- The upright lower wall of a robot pedestal's plinth. It hides the frame, lets cooling air in and carries the sockets.
- Heights from the floor; x and y from the pedestal's middle.
- Above: a sloping aluminium sheet of 1.5 mm starts at 134 mm, 500 mm square outside with corners of about 62 mm, and is welded on.
- Inside: a frame plate 494 mm square with 59 mm corners. Four support arms pass beneath, their tops at 80 mm; the welded frame's height may be 1.5 mm out.
- On the +x side: a snap-in mains inlet, cut-out 47.5 × 27.5 mm, at y 110, height 114; two sockets for 22.3 mm holes at y ±50, height 108.
- A fan draws 64 m³ of air an hour, to come in by the ±y sides through foam filters.
- No load but kicks and trolley knocks.
- 300 a year.

This is a closed band with four round corners, so one strip of 1.5 mm 5052 will do: laser cut flat with all its openings, rolled at the corners to 62 mm, and closed by a single seam in the middle of the +x side. The alloy bends well and welds to the slope above.

Outside it is 500 mm square, which leaves 1.5 mm to the frame plate all round. The lower edge stands at 81.5 mm. Those 1.5 mm over the support arms take up the frame's error, so the wall never rests on them.

Each ±y side has a slot of 160 × 24 mm. Together they pass 64 m³/h at 64 / 3,600 / 0.00768 = 2.3 m/s, slow enough for foam behind them. The slots end 7.5 mm above the lower edge, and the inlet's cut-out 6 mm below the upper one, so an unbroken band remains at both edges to keep the strip straight while it's rolled.

The model, in build123d:

```python
"""Plinth skirt."""

import math
from build123d import *

DECK_Z = 80
SKIN_T, SEAM = 1.5, 0.2
PLINTH_W = 500
PLINTH_KNEE = 134
PLINTH_R = 62
VENT_W = 160
VENT_H = 24
VENT_Z = 101
VENT_R = 4
INLET_Y, INLET_Z, INLET_CUT = 110, 114, (47.5, 27.5)
SOCKETS_Y, SOCKETS_Z, PANEL_HOLE = {"Network socket": 50, "Pendant socket": -50}, 108, 22.3
SKIN_GAP = 1.5  # between the support arms and the wall's lower edge: it takes up the welded frame's scatter


def polar(r, angle, z=0):
    return Vector(r * math.cos(math.radians(angle)), r * math.sin(math.radians(angle)), z)


def skirt_wall(angle, z, along=0):
    return Location(Plane(polar(PLINTH_W / 2, angle, z), x_dir=polar(1, angle + 90), z_dir=polar(1, angle))) * Pos(along, 0, 0)


VENTS = [skirt_wall(angle, VENT_Z) for angle in (270, 90)]
INLET = skirt_wall(0, INLET_Z, INLET_Y)
SOCKETS = {name: skirt_wall(0, SOCKETS_Z, y) for name, y in SOCKETS_Y.items()}
SKIRT_Z, SKIRT_TOP = DECK_Z + SKIN_GAP, PLINTH_KNEE - 0.1

with BuildPart() as skirt:
    with BuildSketch(Plane.XY.offset(SKIRT_Z)):
        RectangleRounded(PLINTH_W, PLINTH_W, PLINTH_R)
        RectangleRounded(PLINTH_W - 2 * SKIN_T, PLINTH_W - 2 * SKIN_T, PLINTH_R - SKIN_T, mode=Mode.SUBTRACT)
        Rectangle(PLINTH_W, SEAM, align=(Align.MIN, Align.CENTER), mode=Mode.SUBTRACT)
    extrude(amount=SKIRT_TOP - SKIRT_Z)
    with BuildSketch(*VENTS):
        RectangleRounded(VENT_W, VENT_H, VENT_R)
    with BuildSketch(INLET):  # cut-out of a C14 inlet
        RectangleRounded(*INLET_CUT, 2)
    with BuildSketch(*SOCKETS.values()):
        Circle(PANEL_HOLE / 2)
    extrude(amount=2 * SKIN_T, both=True, mode=Mode.SUBTRACT)

result = skirt.part
```
